A pump cabinet needs a lid, 200 a year, that keeps splashes out, lets the pump's barrel draw and expel 0.8 l/s of air beneath it, and carries the emergency stop. It lies on a 10 mm plate with a 120 mm square hub and four arms; from the centre of that plate's top face (x right, y rearwards), the barrel's 96 mm flange sits on the lid, with its 63 mm spigot reaching through into the plate's bore and M6 screws at (±29, ±29), M8 screws go down into the posts at (±90, ±120), the 200 × 260 mm frame begins 10 mm below, and the top of the front door is 52.5 mm below. The stop, a size 22 head to IEC 60947-5-1 (22.5 mm hole, 3.2 mm notch to the rear, 24.1 across) on a 60 mm disc, stands at (0, 88) and is struck by the palm, and people may lean on the top with 200 N.

Air has to get in under this lid while splashes stay out, so it overhangs the frame instead of sealing on it. It is 1.2 mm 304 stainless sheet, cut by laser and folded.

At 238 × 320 mm it stands out 19 mm at the sides and 30 mm at front and rear. Air rises inside the skirt and enters between the plate's arms. The skirt is 28 mm deep and ends 16.8 mm below the frame's top, so a splash would have to climb that far; a jet from below still could. The door's top edge is a further 25.7 mm down and swings free.

The barrel's hole is 64 mm for a 63 mm spigot, so the plate's bore alone places the barrel. Between flange and plate the sheet is only clamped flat.

The stop sits 28 mm behind the hub's edge, with 10 mm between its disc and the barrel's flange. The sheet there is backed by the hub in front and an arm on either side.

The part in CadQuery (millimetres):

```python
"""Cap. The origin is in its top face, on the barrel's axis, 1.2 above the top of the plate that it lies on."""

import math

import cadquery as cq

CORNERS = [(-1, -1), (1, -1), (-1, 1), (1, 1)]  # front left, front right, rear left, rear right
CLEAR = {3: 3.4, 4: 4.5, 5: 5.5, 6: 6.6, 8: 9, 10: 11}
SKIN, SKIN_R = 1.2, 1.5  # panels, door and cap: thickness and inside bend radius
CORNER_GAP = 0.2  # between the flanges of a pan
BODY_W, BODY_D = 200, 260
POST = 20
POST_X = (BODY_W - POST) / 2
POST_Y = (BODY_D - POST) / 2
PLUG_THREAD = 8
CAP_W, CAP_D, CAP_H = 238, 320, 28
BARREL_SPIGOT = 63
FOOT_CIRCLE = 82
FOOT_THREAD = 6
FOOT_HOLES = [(i * FOOT_CIRCLE / math.sqrt(8), j * FOOT_CIRCLE / math.sqrt(8)) for i, j in CORNERS]
SELECTOR_HOLE = 22.5
SELECTOR_KEY_W, SELECTOR_KEYWAY = 3.2, 24.1  # the standard's notch against turning, measured across the hole
STOP_BUTTON_AT = (0, 88)  # upright on the cap behind the barrel, where a palm strikes it from any side


def channel_section(width, depth, t, r, plane):
    """A folded U: its back lies on the plane's x axis, and its legs hang down."""
    bend = r + t
    return (
        cq.Workplane(plane)
        .moveTo(-width / 2, -depth)
        .vLineTo(-bend)
        .tangentArcPoint((bend, bend))
        .hLineTo(width / 2 - bend)
        .tangentArcPoint((bend, -bend))
        .vLineTo(-depth)
        .hLine(-t)
        .vLineTo(-bend)
        .tangentArcPoint((-r, r))
        .hLineTo(bend - width / 2)
        .tangentArcPoint((-r, -r))
        .vLineTo(-depth)
        .close()
    )


def pan(w, d, h, t, r):
    """A sheet with its face on z = 0 and four flanges folded down; the two along x cover the ends of the others."""
    bend = r + t
    relief = bend + CORNER_GAP
    base = cq.Workplane("XY", origin=(0, 0, -h))
    along_x = base.rarray(1, d - t, 1, 2).box(w, t, h - relief, centered=(True, True, False))
    along_y = base.rarray(w - t, 1, 2, 1).box(
        t, d - 2 * (t + CORNER_GAP), h - relief, centered=(True, True, False)
    )
    return (
        channel_section(w, h, t, r, "XZ")
        .extrude(d / 2 - bend, both=True)
        .union(channel_section(d, h, t, r, "YZ").extrude(w / 2 - bend, both=True))
        .union(along_x)
        .union(along_y)
    )


def device_hole(body, at):
    """IEC 60947-5-1 size 22, with its notch toward +y."""
    key = SELECTOR_KEYWAY - SELECTOR_HOLE / 2
    return (
        body.faces(">Z")
        .workplane(origin=(0, 0, 0))
        .center(*at)
        .hole(SELECTOR_HOLE)
        .moveTo(0, key / 2)
        .rect(SELECTOR_KEY_W, key)
        .cutBlind(-SKIN)
    )


cap = (
    pan(CAP_W, CAP_D, CAP_H, SKIN, SKIN_R)
    .faces(">Z")
    .workplane(origin=(0, 0, 0))
    .hole(BARREL_SPIGOT + 1)
    .pushPoints(FOOT_HOLES)
    .hole(CLEAR[FOOT_THREAD])
    .rarray(2 * POST_X, 2 * POST_Y, 2, 2)
    .hole(CLEAR[PLUG_THREAD])
)
cap = device_hole(cap, STOP_BUTTON_AT)  # for the emergency stop

result = cap
```
